The bell joins the spinning parts of an outrunner motor and carries the propeller. Heights are in mm from the motor's mounting face.

- Shaft: 5.03 diameter above a 5.6 collar whose top is at 15.6.
- Propeller hub, 15 across, sits at 19.5.
- A steel ring, 33 outside and 30.4 bore, spans 4.8 to 15.2 and must run true with the shaft.
- Fourteen magnets, each 21° of arc and 1 thick, are glued inside the ring with their tops at 13.7. They must be evenly spaced.
- Still parts inside: the stator core, 28 across, up to 13.2; windings, 26 across, up to 14.9.
- 21,500 rpm, 0.3 N m peak.
- The windings need cooling air.

At 21,500 rpm concentricity comes first, so shaft bore and ring spigot are turned in one chucking, and the propeller seat is then faced true to them. 7075-T6 is light and strong enough for thin walls.

The ring presses onto a spigot of 30.45 mm, 0.05 mm over its bore, and stops on a shoulder at 15.2 mm. The spigot's bore is 28.8 mm, so its wall is 0.83 mm and it clears the stator core by 0.4 mm. The ceiling at 15.6 mm clears the windings by 0.7 mm.

Below the continuous land, the spigot is milled into fourteen teeth, 1.2 mm high. Each notch is 21.4° wide, so a 21° magnet drops in with 0.4° of play and needs no spacing jig.

Six vents between radii of 7.5 and 13.8 mm open about 70% of that band to air. The spokes between them are 3 mm wide. The top slopes from 3.4 mm thick near the hub to 1.3 mm at the rim, which keeps mass away from the outside.

The model, in CadQuery:

```python
"""Bell."""

import math
import cadquery as cq

STATOR_H = 7
STATOR_Z = 6.2
BELL_D, RING_Z, RING_H = 33, 4.8, 10.4
RING_WALL = 1.3  # carries the magnets' flux from pole to pole
RING_BORE = BELL_D - 2 * RING_WALL
MAGNETS = 14
MAGNET_H = 8
MAGNET_ARC = 21
MAGNET_Z = STATOR_Z + (STATOR_H - MAGNET_H) / 2
SPIGOT_Z, SPIGOT_BORE = MAGNET_Z + MAGNET_H, 28.8
CEILING_Z, RIM_Z, CROWN_Z, SEAT_Z, SEAT_D = 15.6, 16.5, 19, 19.5, 13
VENTS, VENT_FROM, VENT_TO, BELL_SPOKE_W, VENT_R = 6, 7.5, 13.8, 3, 1.7
SHAFT_D = 5
COMB_H, COMB_PLAY = 1.2, 0.4  # teeth on the bell's spigot space the magnets; degrees of play
RING_PRESS = 0.05
LEAD_IN = 0.3


def turned(u, v, angle):
    a = math.radians(angle)
    return u * math.cos(a) - v * math.sin(a), u * math.sin(a) + v * math.cos(a)


def bell_section():
    spigot, top, tips = (RING_BORE + RING_PRESS) / 2, RING_Z + RING_H, SPIGOT_Z - COMB_H
    return [(SHAFT_D / 2, CEILING_Z), (SPIGOT_BORE / 2, CEILING_Z), (SPIGOT_BORE / 2, tips), (spigot - LEAD_IN, tips), (spigot, tips + LEAD_IN), (spigot, top),
            (BELL_D / 2, top), (BELL_D / 2, RIM_Z - LEAD_IN), (BELL_D / 2 - LEAD_IN, RIM_Z), (SEAT_D / 2 + 0.5, CROWN_Z), (SEAT_D / 2, SEAT_Z), (SHAFT_D / 2, SEAT_Z)]


def bell_vent():
    half = BELL_SPOKE_W / 2
    inner = turned(math.sqrt(VENT_FROM**2 - half**2), -half, 180 / VENTS)
    outer = turned(math.sqrt(VENT_TO**2 - half**2), -half, 180 / VENTS)
    return (
        cq.Workplane("XY")
        .moveTo(inner[0], -inner[1])
        .threePointArc((VENT_FROM, 0), inner)
        .lineTo(*outer)
        .threePointArc((VENT_TO, 0), (outer[0], -outer[1]))
        .close()
        .extrude(SEAT_Z)
        .edges("|Z")
        .fillet(VENT_R)
    )


bell = cq.Workplane("XZ").polyline(bell_section()).close().revolve(360, (0, 0, 0), (0, 1, 0))

vent = bell_vent()
for i in range(VENTS):
    bell = bell.cut(vent.rotate((0, 0, 0), (0, 0, 1), i * 360 / VENTS))

# a notch for each magnet
notch = (
    cq.Workplane("XY")
    .polyline([(0, 0), turned(BELL_D, 0, -COMB_PLAY / 2), turned(BELL_D, 0, MAGNET_ARC + COMB_PLAY / 2)])
    .close()
    .extrude(SPIGOT_Z)
)
for i in range(MAGNETS):
    bell = bell.cut(notch.rotate((0, 0, 0), (0, 0, 1), i * 360 / MAGNETS))

result = bell
```
